An overhead crane's travel drive has a single helical gear stage. This wheel passes the motor's power to the output shaft. Distances run along that shaft from the shoulder the wheel rests on.
- Pinion: 11 teeth, module 1, 20 degrees, shift +0.45, right-hand helix of 10.2 degrees, at 63 mm centres. It has full teeth from 3.8 to 17.8 mm.
- Ratio: 9.5 to 10.5.
- Shaft: 22 mm k5 seat with a 6 x 6 x 20 mm round-ended key that stands out 2.5 mm. A circlip groove starts at 22 mm.
- Torque: 28 N m in both directions, three times that at starting, for 5,000 hours in semi-fluid grease.
- Room: 122 mm across. Bearing and seal housings round the shaft end at -1 mm and begin again at 23.5 mm.
- One fitter lifts the drive, so keep the mass down.
- 3,000 a year.

At 63 mm centres and this helix the pair needs 124 teeth, so the wheel gets 113, which makes 10.27:1. Its shift of -0.45 cancels the pinion's.

Such small teeth are highly loaded. I estimate a flank pressure of 1,700 MPa at starting, still to be tested, so the wheel is 20MnCr5, hobbed and case hardened. It starts as a forging, with 7 degrees of draft in the hollows. A 6 mm web in place of a solid 14 mm disc saves about 0.4 kg.

The face is 14 mm wide, as long as the pinion's full teeth. The rim keeps at least 5 mm under teeth 2.2 mm high.

The hub is 22 mm long and fills the seat from shoulder to circlip, which hold the helix's thrust both ways. The key bears on 14 x 2.5 mm of the hub: 28 N m / 11 mm / 35 mm² is 73 MPa, and about 220 at starting.

The model, in build123d:

```python
"""Wheel, built about the middle of its width: the shoulder that it rests on is at z = -11."""

import math
from build123d import *

CENTRES = 63
FORGE_STOCK = 1.5
MODULE, MOTOR_TEETH, WHEEL_TEETH, SHIFT, BACKLASH, WHEEL_BACKLASH = 1, 11, 113, 0.45, 0.06, 0.12
HELIX = math.degrees(math.acos(MODULE * (MOTOR_TEETH + WHEEL_TEETH) / 2 / CENTRES))
WHEEL_W = 14
WHEEL_D = 115.9
WHEEL_BORE, WHEEL_HUB_D, WHEEL_HUB_L, WHEEL_WEB, WHEEL_RIM_D, FORGE_DRAFT = 22, 40, 22, 6, 100, 7
KEY_B = 6
KEY_HUB = 2.8


def tan(degrees):
    return math.tan(math.radians(degrees))


def polar(r, degrees):
    return r * math.cos(math.radians(degrees)), r * math.sin(math.radians(degrees))


def turned(*corners):
    """A solid of revolution about z through corners (diameter, z), or (diameter, z, corner radius)."""
    with BuildPart() as body:
        with BuildSketch(Plane.XZ) as section:
            with BuildLine():
                Polyline(*[(c[0] / 2, c[1]) for c in corners], close=True)
            make_face()
            for d, z, r in (c for c in corners if len(c) == 3):
                fillet(section.vertices().sort_by_distance((d / 2, z))[0], r)
        revolve(axis=Axis.Z)
    return body.part


def teeth(module, count, shift, tip_d, width, helix=0.0, mesh=0.0, bore=0, backlash=BACKLASH):
    """Involute teeth from z = 0 to width; at z = mesh a tooth points along x."""
    slant = math.cos(math.radians(helix))
    pressure = math.atan(tan(20) / slant)
    pitch = module * count / 2 / slant
    base, root = pitch * math.cos(pressure), pitch - (1.25 - shift) * module
    half = (module * (math.pi / 2 + 2 * shift * tan(20)) - backlash) / slant / 2 / pitch + math.tan(pressure) - pressure
    foot = root + 0.3 * module
    low = max(base, foot)
    radii = [low + (tip_d / 2 - low) * k / 4 for k in range(5)]
    flank = [(r, math.degrees(half - math.tan(math.acos(base / r)) + math.acos(base / r))) for r in radii]
    twist, step = math.degrees(width * tan(helix) / pitch), 360 / count
    with BuildSketch() as outline:
        with BuildLine():
            for mid in (k * step - twist * mesh / width for k in range(count)):
                rise, fall = (Spline(*[polar(r, mid + side * a) for r, a in flank]) for side in (-1, 1))
                ThreePointArc(rise @ 1, polar(tip_d / 2, mid), fall @ 1)
                ThreePointArc(polar(foot, mid + flank[0][1]), polar(root, mid + step / 2), polar(foot, mid + step - flank[0][1]))
                for side in (-1, 1) if base > foot else ():  # radial below the base circle
                    Line(*[polar(r, mid + side * flank[0][1]) for r in (foot, base)])
        make_face()
        if bore:
            Circle(bore / 2, mode=Mode.SUBTRACT)
    if helix:
        return Solid.extrude_linear_with_rotation(outline.face(), (0, 0, 0), (0, 0, width), twist)
    return Solid.extrude(outline.face(), (0, 0, width))


def wheel_recess(way):
    """The corners of the forged hollow on one side of the web."""
    hub, rim, web = WHEEL_HUB_L / 2 + FORGE_STOCK, WHEEL_W / 2 + FORGE_STOCK, WHEEL_WEB / 2
    lean = 2 * tan(FORGE_DRAFT)
    return [(WHEEL_HUB_D - lean * (hub - web), way * hub), (WHEEL_HUB_D, way * web, 3), (WHEEL_RIM_D, way * web, 3), (WHEEL_RIM_D + lean * (rim - web), way * rim)]


half = WHEEL_HUB_L / 2
with BuildPart() as wheel:
    Cylinder(WHEEL_RIM_D / 2 + 3, WHEEL_W)
    Cylinder(WHEEL_HUB_D / 2 + 1, WHEEL_HUB_L)
    for way in (1, -1):
        add(turned(*wheel_recess(way)), mode=Mode.SUBTRACT)
    add(turned((0, -half), (WHEEL_BORE + 1, -half), (WHEEL_BORE, 0.5 - half), (WHEEL_BORE, half - 0.5), (WHEEL_BORE + 1, half), (0, half)), mode=Mode.SUBTRACT)
    Box(WHEEL_BORE / 2 + KEY_HUB, KEY_B, WHEEL_HUB_L, align=(Align.MIN, Align.CENTER, Align.CENTER), mode=Mode.SUBTRACT)
    with Locations((0, 0, -WHEEL_W / 2)):
        add(teeth(MODULE, WHEEL_TEETH, -SHIFT, WHEEL_D, WHEEL_W, -HELIX, WHEEL_W / 2, WHEEL_RIM_D + 4, WHEEL_BACKLASH))

result = wheel.part
```
